One side's wheel and belt sprockets turn with this shaft, while a separate 12 mm shaft turns inside it. Distances are from the robot's centre line. Outside it are a 20 × 9 mm bearing from 65, a 20 mm bore gear from 74 to 83, a 25 × 9 mm bearing from 94, a lip seal for a 24 mm land from 104.2 to 108.2, and two 20 mm bore hubs from 127 to 146 and 178 to 197 with a loose sleeve between them. Inside are bushes of 14 mm outside diameter, from 64.5 to 73.5, with an 18 mm flange just before it, and from 189.5 to 199.5, and a 16 × 3 mm seal from 200 to 203. A stair drop puts 1,430 N across it at 161.5, and gear and hubs pass up to 7 Nm. Grit and water reach everything beyond the lip seal. The robot is carried by hand, so mass counts; we need 400 a year.

The drop governs. At 127 mm, where the shaft steps down to 20 mm for the hubs, the moment is 1,430 × 34.5 = 49 Nm. With a 14 mm bore that is 83 MPa, before the notch of the key seat just beyond. 7075-T6 carries this at about a third of steel's weight, so I turn the shaft from 7075 bar.

The diameters rise from both ends to the outer bearing, so every part slides on from its own side. A 28 mm collar from 92 to 94 stops that bearing, and a step at 83 stops the gear. Hard anodising gives the lip seal a wearing surface on the 24 mm land.

Gear and hubs are driven by 3 mm keys in seats 1.8 mm deep, which leave 1.2 mm of wall over the bore. A groove at 197 takes a retaining ring, which keeps hubs and sleeve on. The bore opens to 16 mm over the last 3 mm for the inner seal.

The model, in build123d:

```python
"""Hollow shaft. Thickest at its outer bearing; the lip seal runs on the hard-anodised land between that and the first hub."""

from build123d import *

BEARINGS = {"684": (4, 9, 4), "688": (8, 16, 5), "698": (8, 19, 6), "6802": (15, 24, 5), "6804": (20, 32, 7), "6901": (12, 24, 6),
            "6902": (15, 28, 7), "6904": (20, 37, 9), "6905": (25, 42, 9)}  # all with rubber seals
KEY_DEPTHS = {3: (1.8, 1.4), 4: (2.5, 1.8)}  # DIN 6885: in the shaft, in the hub
CIRCLIPS = {15: (14.3, 1.0), 20: (19.0, 1.2)}  # DIN 471: groove diameter, thickness
LEAD_IN = 0.4
PRESS_FIT = 0.02
SPROCKET_HALF = 12.5
PILOT_LENGTH = 7
HUB_FLANGE = 5
MAIN_TRACK_X, FLIPPER_TRACK_X = 121.5, 202.5
CROSS_SEAL = (16, 3)
HOLLOW_D, HOLLOW_BORE, HOLLOW_SPAN, HOLLOW_SHOULDER, SEAL_LAND = 20, 14, (64.5, 203), 83, 24
OUTER_BEARING_X = 94
GEAR_PLATE_X = (66, 74)


def outline(*corners):
    """A polygon through corners (x, y) or (x, y, radius)."""
    with BuildSketch() as sketch:
        Polygon(*(c[:2] for c in corners), align=None)
        for x, y, radius in (c for c in corners if len(c) > 2 and c[2] > 0):
            fillet(sketch.vertices().sort_by_distance((x, y, 0))[0], radius)
    return sketch.sketch


def slot(a, b, width):
    with BuildSketch() as sketch:
        SlotCenterPoint(((a[0] + b[0]) / 2, (a[1] + b[1]) / 2), b, width)
    return sketch.sketch


AXES = {"X": Vector(1, 0, 0), "Y": Vector(0, 1, 0), "Z": Vector(0, 0, 1)}


def plane_at(axis, a):
    return {"X": Plane.YZ.offset(a), "Y": Plane.XZ.offset(-a), "Z": Plane.XY.offset(a)}[axis]


def pad(sketch, a, b, axis="Z", mode=Mode.ADD):
    extrude(plane_at(axis, a) * sketch, amount=abs(b - a), dir=AXES[axis] * (1 if b > a else -1), mode=mode)


def pocket(sketch, a, b, axis="Z"):
    pad(sketch, a, b, axis, Mode.SUBTRACT)


def spun(*corners, mode=Mode.ADD):
    """Revolves the corners (r, z) about z."""
    revolve(Plane.XZ * outline(*corners), Axis.Z, mode=mode)


def turned(start, outside, bore=(), lead_in=LEAD_IN):
    """A stepped round along z from start: outside and bore list (diameter, end of that step). Ends and deep steps get lead-ins."""
    def flank(steps, way):
        corners, z = [], start
        for k, (d, end) in enumerate(steps):
            for at, inward, n in ((z, 1, k - 1), (end, -1, k + 1)):
                proud = way * (d - steps[n][0]) / 2 if 0 <= n < len(steps) else lead_in * 9
                if d and lead_in and proud > 3 * lead_in and end - z > 3 * lead_in:
                    corners += [(d / 2 - way * lead_in, at), (d / 2, at + inward * lead_in)][::inward]
                else:
                    corners.append((d / 2, at))
            z = end
        return corners
    spun(*flank(outside, 1), *reversed(flank(bore or [(0, outside[-1][1])], -1)))


def keyseat(shaft_d, width, length, z):
    """A DIN 6885 seat on +x of a shaft along z."""
    pocket(slot((0, z - (length - width) / 2), (0, z + (length - width) / 2), width - PRESS_FIT), shaft_d / 2 - KEY_DEPTHS[width][0], shaft_d, "X")


def circlip_groove(d, z):
    """Two steps of a shaft: up to z, and the DIN 471 groove after it."""
    return [(d, z), (CIRCLIPS[d][0], z + CIRCLIPS[d][1] + 0.1)]


def hub_places():
    """Where the flanges of a side's two drive hubs begin."""
    return MAIN_TRACK_X + SPROCKET_HALF, FLIPPER_TRACK_X - SPROCKET_HALF - HUB_FLANGE


TRACK_GEAR_KEY_X = (GEAR_PLATE_X[1] + HOLLOW_SHOULDER) / 2

(start, end), (journal, _, width), (first_hub, second_hub) = HOLLOW_SPAN, BEARINGS["6905"], hub_places()
with BuildPart() as shaft:
    turned(start, [(HOLLOW_D, HOLLOW_SHOULDER), (23.5, OUTER_BEARING_X - 2), (28, OUTER_BEARING_X), (journal, OUTER_BEARING_X + width),
                   (SEAL_LAND, first_hub - PILOT_LENGTH), *circlip_groove(HOLLOW_D, second_hub + HUB_FLANGE + PILOT_LENGTH), (HOLLOW_D, end)],
           [(HOLLOW_BORE, end - CROSS_SEAL[1]), (CROSS_SEAL[0], end)])
    keyseat(HOLLOW_D, 3, 8, TRACK_GEAR_KEY_X)
    for x in hub_places():
        keyseat(HOLLOW_D, 3, 14, x + HUB_FLANGE / 2)

result = shaft.part
```
